This part is the foundation of a three-screw lift in a low warehouse robot. Datum: the lift's axis and the top of the robot's steel floor plate, which lies 31 mm above the ground.

- It carries six columns of 62 mm with a 36 mm bore, on a radius of 165 at every 60 degrees, the first straight behind the axis. Each has six M6 threads on a 47 mm circle. They must be able to shift slightly before tightening. Their screws enter from below, and the floor plate, 6 mm thick, has a 13 mm hole for each head, one of each six straight outward from the lift's axis. The lift's screws and guide posts, up to 34 mm wide, come down through the bores to 4 mm above the floor plate.
- One column may take 7 kN down or 3 kN up; leaning columns wear the screws.
- Wheel motors 80 wide reach in from both sides to 105 mm from the centre line, low enough to be in the way.
- The lift's own motor and gearbox, 60 wide, lie lengthwise 68 mm to the right, from 47 ahead to 158 behind the axis, and sink to 13 mm.
- A camera 100 mm above the ground reads 120 x 80 mm of floor through the middle.
- Fixing: four M6 threads, 404 x 376 apart, centred 15 behind the axis. For 6 mm dowels the floor plate has a 6.4 mm hole 150 ahead and 172 to the left of the axis, and a slot 6.4 wide 150 behind and 172 to the right.
- On top stand four sheet brackets, each on two M5 screws: the camera's stand (74 behind the axis, 18 to each side), two cable anchors (168 ahead, 46 and 74 to each side) and a switch bracket (screws 18 apart, square to a line that runs 37 degrees left of straight ahead, 138 from the axis).
- 300 a year.

Stiffness under the columns matters most, so I use a 30 mm plate. In 6061 the 432 x 404 blank weighs 14 kg. It is milled with the column seats and all holes from one set-up, so their positions agree.

Each seat is 63 mm wide and 2 deep for a 62 mm column, and the M6 holes are 7 mm. The columns can find their own places before they are tightened.

The wheel motors get notches 92 wide that stop 99 mm from the centre line, which leaves 6 mm round each motor. The lift motor sinks into a well 20 deep; 10 mm of plate remain, 3 below the motor. These cuts weaken the waist, which is one more reason for the thickness.

At the plate's underside the camera's view is 120 × 0.69 = 83 by 55 mm, so the window is 88 x 56; its rounded corners trim the view by a millimetre or two. Two tight 6 mm dowel holes fix the position, and the four corner screws have 7.5 mm holes.

The part in CadQuery (millimetres):

```python
"""Lift base."""

import math
import cadquery as cq

RAIL_Y = 210
ARM_Y = 250
BIG_MOTOR = dict(side=80, length=145, flange=8, pilot=70, circle=90, hole=6.6, shaft=19, reach=35, key=6)  # 80 mm servo flange
LIFT_R = 165
SCREW_TURNS = (0, 120, 240)
POST_TURNS = (60, 180, 300)
LIFT_BASE, LIFT_BASE_X, LIFT_BASE_T = (432, 404), 15, 30  # the ball nuts lean 1 in 2000 under the rated load
LIFT_FEET, LIFT_DOWELS, MOTOR_WELL, MOTOR_WELL_DEEP = (404, 376, LIFT_BASE_X), [(-150, -172), (150, 172)], (55, 68, 214, 68), 20  # the lift motor's well: x, y, length, width
TOWER_D = 62
TOWER_SINK = 2
TOWER_PLAY = 1
TOWER_HOLE = 7
TOWER_THREAD = 14
NUT_D = 36
NUT_CIRCLE = 47
LIMIT_TURN = 217
LIMIT_R = 160
DOWEL_GRIP = 5.98
FLOOR_EYES = [(96, 64), (88, 56), (38, 44)]
STAND_FEET = [(74, -18), (74, 18)]
ANCHOR_X = -186
CLAMP = (60, 40, 14)
MOTOR_WAY = (96, 143)
LOOSE = {5: 6.5, 6: 7.5}  # holes that take up the tolerance of a bent or welded piece
PITCH = {3: 0.5, 4: 0.7, 5: 0.8, 6: 1, 8: 1.25, 10: 1.5, 12: 1.75}
NOTCH = MOTOR_WAY[0] - 4, ARM_Y - BIG_MOTOR["length"] - 6  # for a wheel motor in the lift base: width, y of its end


def polar(r, angle):
    return r * math.cos(math.radians(angle)), r * math.sin(math.radians(angle))


def ring_of(circle, count, first=0):
    return [polar(circle / 2, first + 360 * k / count) for k in range(count)]


def grid(dx, dy, x=0, y=0):
    return [(x + i * dx / 2, y + j * dy / 2) for i in (-1, 1) for j in (-1, 1)]


def round_lift(turn, r=LIFT_R):
    return cq.Location((0, 0, 0), (0, 0, 1), turn) * cq.Location((r, 0, 0))


def moved(place, points):
    return [(place * cq.Location((x, y, 0))).toTuple()[0][:2] for x, y in points]


def both_sides(half):
    return [*half, *((x, -y) for x, y in half[::-1])]


def tapped(points, m, z, depth):
    """Blind threads down from the face at z, each ending in the drill's cone."""
    core = m - PITCH[m]
    end = depth + 2.5 * PITCH[m]
    drill = (
        cq.Workplane("XZ")
        .polyline([(0, 0), (m / 2, 0), (m / 2, -depth), (core / 2, -depth), (core / 2, -end), (0, -end - 0.182 * core)])
        .close()
        .revolve(360, (0, 0), (0, 1))
        .val()
    )
    return (
        cq.Workplane("XY", origin=(0, 0, z))
        .pushPoints(points)
        .eachpoint(lambda place: drill.moved(place), useLocalCoordinates=True)
    )


TOWER_FEET = ring_of(NUT_CIRCLE, 6)
TOWER_SCREWS = [p for turn in SCREW_TURNS + POST_TURNS for p in moved(round_lift(turn), TOWER_FEET)]
LIMIT_FEET = moved(round_lift(LIMIT_TURN, LIMIT_R - 22), [(0, -9), (0, 9)])
ANCHORS = [cq.Location((ANCHOR_X, s * CLAMP[0], 0)) for s in (-1, 1)]
ANCHOR_HOLES = both_sides([(18, 14)])
ANCHOR_FEET = [p for place in ANCHORS for p in moved(place, ANCHOR_HOLES)]

motor_well = (
    cq.Workplane("XY", origin=(0, 0, LIFT_BASE_T))
    .moveTo(*MOTOR_WELL[:2])
    .rect(*MOTOR_WELL[2:])
    .extrude(-MOTOR_WELL_DEEP)
    .edges("|Z")
    .fillet(9)
)

floor_eye = cq.Workplane("XY").rect(*FLOOR_EYES[1]).extrude(LIFT_BASE_T).edges("|Z").fillet(9)

base = (
    cq.Workplane("XY", origin=(0, 0, LIFT_BASE_T))
    .moveTo(LIFT_BASE_X, 0)
    .rect(*LIFT_BASE)
    .extrude(-LIFT_BASE_T)
    .pushPoints([(0, RAIL_Y), (0, -RAIL_Y)])
    .rect(NOTCH[0], 2 * (RAIL_Y - NOTCH[1]))
    .cutBlind(-LIFT_BASE_T)
    .edges("|Z")
    .fillet(11)
    .cut(floor_eye)
    .cut(motor_well)
    .pushPoints(ring_of(2 * LIFT_R, 6))
    .cboreHole(NUT_D, TOWER_D + TOWER_PLAY, TOWER_SINK)
    .pushPoints(TOWER_SCREWS)
    .hole(TOWER_HOLE)
    .pushPoints(grid(*LIFT_FEET))
    .hole(LOOSE[6])
    .pushPoints(LIFT_DOWELS)
    .hole(DOWEL_GRIP)
    .cut(tapped(LIMIT_FEET + ANCHOR_FEET + STAND_FEET, 5, LIFT_BASE_T, TOWER_THREAD))
)

result = base
```
